- Runs inside a toothed ring of 6 mm MDF, carries the robot's carriage and drives the ring.
- Ring: 420 internal teeth, module 0.8, 20 degrees; its gaps' floors lie at 168.8 mm radius.
- The roller's shaft lies 148.8 mm from the ring's centre. One turn of the ring must make 8.75 turns of the roller.
- Shaft: 4.99 mm, flat 4 mm over; it is pushed in after the roller is in place. It carries two of these rollers, each in its own ring, and the two rings' teeth stand in line.
- Two loose guide discs, 46 mm outside, 12.2 bore, 3 thick, sit one on each side of the ring.
- The fork around it all has a gap of 13.6 mm.
- Loads: 35 N toward the shaft; 0.59 N m at stall, 0.15 rated.
- No grease, because of the MDF.
- 72 a year.

The ratio asks for 420 / 8.75 = 48 teeth, so the pitch diameter is 38.4 and the tips are at 40 mm. With the shaft at 148.8, the tips just reach the gaps' floors at 168.8. I use that: the tips carry the 35 N, and the flanks only drive.

Acetal runs dry on MDF and is kind to it. The roller is turned from rod, the bore is broached to a D of 5.06 mm, and the teeth are hobbed on that bore, so that they run true. The hob must be timed to the flat, so that every roller has a tooth over the flat's middle, as drawn. Otherwise the two rollers on a shaft could stand up to half a pitch, 1.26 mm, out of step, and would jam or leave the whole torque to one of them.

The toothed part is 6.8 wide, so the ring has 0.4 mm on each side between the discs. The discs sit on 12 mm bosses, 3 mm long each, and the whole length of 12.8 leaves 0.8 in the fork. Conical mouths of 6.5 mm lead the shaft in. At stall the flat's edge presses on the bore with about 40 MPa, and with a quarter of that in rated running.

CAD program (FreeCAD, mm):

```python
"""Roller."""

import math
import FreeCAD as App
import Part
from FreeCAD import Vector

MODULE = 0.8
GEAR_TEETH = 48
PRESSURE_ANGLE = 20
GEAR_BACKLASH = 0.08
CHAMFER = 0.5
FORK_GAP = 13.6
SHAFT_D = 5
SHAFT_FLAT = 4
ROLLER_W, ROLLER_HUB_D, ROLLER_PLAY, ROLLER_MOUTH = 6.8, 12, 0.06, 6.5
FLANGE_T = 3
SIDES = (1, -1)  # near, far


def polar(r, angle):
    return Vector(r * math.cos(math.radians(angle)), r * math.sin(math.radians(angle)), 0)


def spur_outline(module, teeth, backlash):
    """Involute teeth, the first on +x."""
    pitch = module * teeth / 2
    base, root, tip = pitch * math.cos(math.radians(PRESSURE_ANGLE)), pitch - 1.25 * module, pitch + module

    def involute(r):
        a = math.acos(min(base / r, 1))
        return math.degrees(math.tan(a) - a)

    def half(r):
        return 90 / teeth - math.degrees(backlash / 2 / pitch) + involute(pitch) - involute(r)

    edges = []
    for k in range(teeth):
        at, after = 360 * k / teeth, 360 * (k + 1) / teeth
        for points in (
            [polar(r, at - half(r)) for r in (root, pitch, tip)],
            [polar(tip, at + side * half(tip)) for side in (-1, 0, 1)],
            [polar(r, at + half(r)) for r in (tip, pitch, root)],
            [polar(root, at + half(root)), polar(root, (at + after) / 2), polar(root, after - half(root))],
        ):
            edges.append(Part.Arc(*points).toShape())
    return Part.Face(Part.Wire(edges))


def d_section(diameter, over_flat):
    r = diameter / 2
    x = over_flat - r
    y = math.sqrt(r**2 - x**2)
    top, bottom = Vector(x, y, 0), Vector(x, -y, 0)
    arc = Part.Arc(top, Vector(-r, 0, 0), bottom).toShape()
    flat = Part.LineSegment(bottom, top).toShape()
    return Part.Face(Part.Wire([arc, flat]))


end = ROLLER_W / 2 + FLANGE_T

gear = spur_outline(MODULE, GEAR_TEETH, GEAR_BACKLASH)
gear.translate(Vector(0, 0, -ROLLER_W / 2))
gear = gear.extrude(Vector(0, 0, ROLLER_W))

hub = Part.makeCylinder(ROLLER_HUB_D / 2, 2 * end, Vector(0, 0, -end))
rims = [e for e in hub.Edges if abs(abs(e.CenterOfMass.z) - end) < 1e-4]
hub = hub.makeChamfer(CHAMFER, rims)

roller = gear.fuse(hub).removeSplitter()

bore = d_section(SHAFT_D + ROLLER_PLAY, SHAFT_FLAT + ROLLER_PLAY)
bore.translate(Vector(0, 0, -FORK_GAP))
roller = roller.cut(bore.extrude(Vector(0, 0, 2 * FORK_GAP)))

for side in SIDES:
    apex = Vector(0, 0, side * (end - ROLLER_MOUTH / 2))
    roller = roller.cut(Part.makeCone(0, ROLLER_MOUTH / 2, ROLLER_MOUTH / 2, apex, Vector(0, 0, side)))

result = roller.removeSplitter()
Part.show(result)
```
